- Top cover of the cup that holds a mower's blade motor. It must hold the motor's lead while the cup moves 30 mm up and down.
- Datum: the motor's axis; angles from the mower's rear, in mm.
- The cup's round rim is 75 outside and about 3 wide. Bosses for 2.9 screws stand at 40 radius, at 80°, 180° and 280°, level with the rim.
- On the rear side, at about 338°, one of the cup's ribs rises above the rim beyond 39 radius.
- The motor ends 19 below the rim and gives off about 10 W.
- Its 5 mm lead comes up at 25 radius, 240°. The plug is already on it and needs an opening of about 26.
- Dry space inside the housing. 30,000 a year.

The lead arrives with its plug on, so a hole that fits the lead will not pass the plug. The lid has both: a 28 mm window for the plug and a 5.6 mm hole for the lead, joined by a slot 4.6 mm wide. The 5 mm lead is pressed through the slot and cannot slip back into the window by itself.

The hole alone does not hold the lead lengthwise: it is 0.6 mm wider than the lead, which could slide through it and pull or bend at the motor as the cup moves. So the lead gets two cable ties 2.5 mm wide, pulled tight round it close above and close below the lid. Their straps are about 1 mm thick, which makes them 7 mm across, too thick for the 5.6 mm hole. The lower one goes on before the lid is screwed down, with its upper edge 20 mm up the lead from the motor. That is 1 mm more than the 19 mm to the lid, so the lead stays slack below and a pull on it ends at the lid. Then the cup's movement flexes the lead above the lid and not at the motor.

The window then stays open and lets the motor's heat rise out. It is set 8 mm ahead of the axis.

The lid is a disc of 75 mm, 2.5 mm thick, with three round lugs for the screws. Glass-filled nylon stays stiff next to a warm motor. Every opening runs straight through, so the mould needs no side cores.

The part in build123d (millimetres):

```python
"""Cup lid, drawn about the motor's axis: x to the mower's rear, y to its right, z up from the lawn.
Its window lets the motor's heat out and its plug through; the lead then sits in the hole, and the narrower slot keeps it from slipping back.
A cable tie round the lead on each side of the lid keeps it from sliding through the hole."""

import math
from build123d import *

RIB = 2
DRAFT = 1.5
SMALL_CLEAR_D = 3.2
LEAD_D = 5
CUFF_R = 37.5
CUP_TOP = 165
LID_T = 2.5
LID_SCREW_R = 40


def tan(degrees):
    return math.tan(math.radians(degrees))


def polar(r, degrees, centre=(0, 0)):
    return centre[0] + r * math.cos(math.radians(degrees)), centre[1] + r * math.sin(math.radians(degrees))


def box(x, y, length, width, r):
    return [(x + i * length / 2, y + j * width / 2, r) for i, j in ((-1, -1), (1, -1), (1, 1), (-1, 1))]


def outline(corners, z=0, inset=0):
    """A closed outline through corners (x, y) or (x, y, radius), moved inward by inset."""
    points = [Vector(c[0], c[1], z) for c in corners]
    sense = math.copysign(1, sum(a.cross(b).Z for a, b in zip(points, points[1:] + points[:1])))
    bends = []
    for k, (corner, point) in enumerate(zip(corners, points)):
        into, out = (point - points[k - 1]).normalized(), (points[(k + 1) % len(points)] - point).normalized()
        turn = math.atan2(into.cross(out).Z, into.dot(out))
        point += Vector(-(into + out).Y, (into + out).X) * (sense * inset / (1 + into.dot(out)))
        r = max(corner[2] - inset * sense * math.copysign(1, turn), 0.4) if len(corner) > 2 else 0
        reach = r * abs(math.tan(turn / 2))
        bends.append((point - into * reach, point + (out - into).normalized() * (r / math.cos(turn / 2) - r), point + out * reach, r))
    edges = []
    for (start, middle, end, r), following in zip(bends, bends[1:] + bends[:1]):
        edges += [Edge.make_three_point_arc(start, middle, end)] if r else []
        edges.append(Edge.make_line(end, following[0]))
    return Wire(edges)


def stepped(corners, steps):
    """A solid through copies of an outline at (height, inset)."""
    return Solid.make_loft([outline(corners, z, inset) for z, inset in steps], ruled=True)


def drafted(corners, z0, z1, inset=0, draft=DRAFT):
    """A prism that narrows from z0 toward z1."""
    return stepped(corners, [(z0, inset), (z1, inset + abs(z1 - z0) * tan(draft))])


def turned(profile, at=(0, 0), arc=(0, 360)):
    """A solid of revolution about an upright axis, from (radius, height) points."""
    return Pos(*at) * Rot(0, 0, arc[0]) * Solid.revolve(Plane.XZ * Face(outline(profile)), arc[1] - arc[0], Axis.Z)


def taper(at, z0, z1, d, draft=0.5):
    """A round boss or hole, d across at z0, that narrows toward z1; a negative draft widens it."""
    return turned([(0, z0), (d / 2, z0), (d / 2 - abs(z1 - z0) * tan(draft), z1), (0, z1)], at)


def rod(at, z0, z1, d):
    return taper(at, z0, z1, d, 0)


def rib(a, b, tip, root, t=RIB, draft=0.5):
    """A wall from a to b in plan, t thick at its free edge."""
    way = Vector(b[0] - a[0], b[1] - a[1])
    wall = drafted(box(way.length / 2, 0, way.length, t, 0.6), tip, root, draft=-draft)
    return Pos(*a) * Rot(0, 0, math.degrees(math.atan2(way.Y, way.X))) * wall


def cut(shapes):
    add(shapes, mode=Mode.SUBTRACT)


LID_SCREWS = [polar(LID_SCREW_R, angle) for angle in (80, 180, 280)]
LEAD_HOLE, LID_WINDOW = polar(25, 240), polar(8, 180)

top = CUP_TOP + LID_T
with BuildPart() as lid:
    add([taper((0, 0), CUP_TOP, top, 2 * CUFF_R, 2), *(taper(at, CUP_TOP, top, 9, 2) for at in LID_SCREWS)])
    cut([rod(LID_WINDOW, CUP_TOP, top, 28), rod(LEAD_HOLE, CUP_TOP, top, LEAD_D + 0.6), rib(LID_WINDOW, LEAD_HOLE, CUP_TOP, top, LEAD_D - 0.4)])
    cut([rod(at, CUP_TOP, top, SMALL_CLEAR_D) for at in LID_SCREWS])

result = lid.part
```
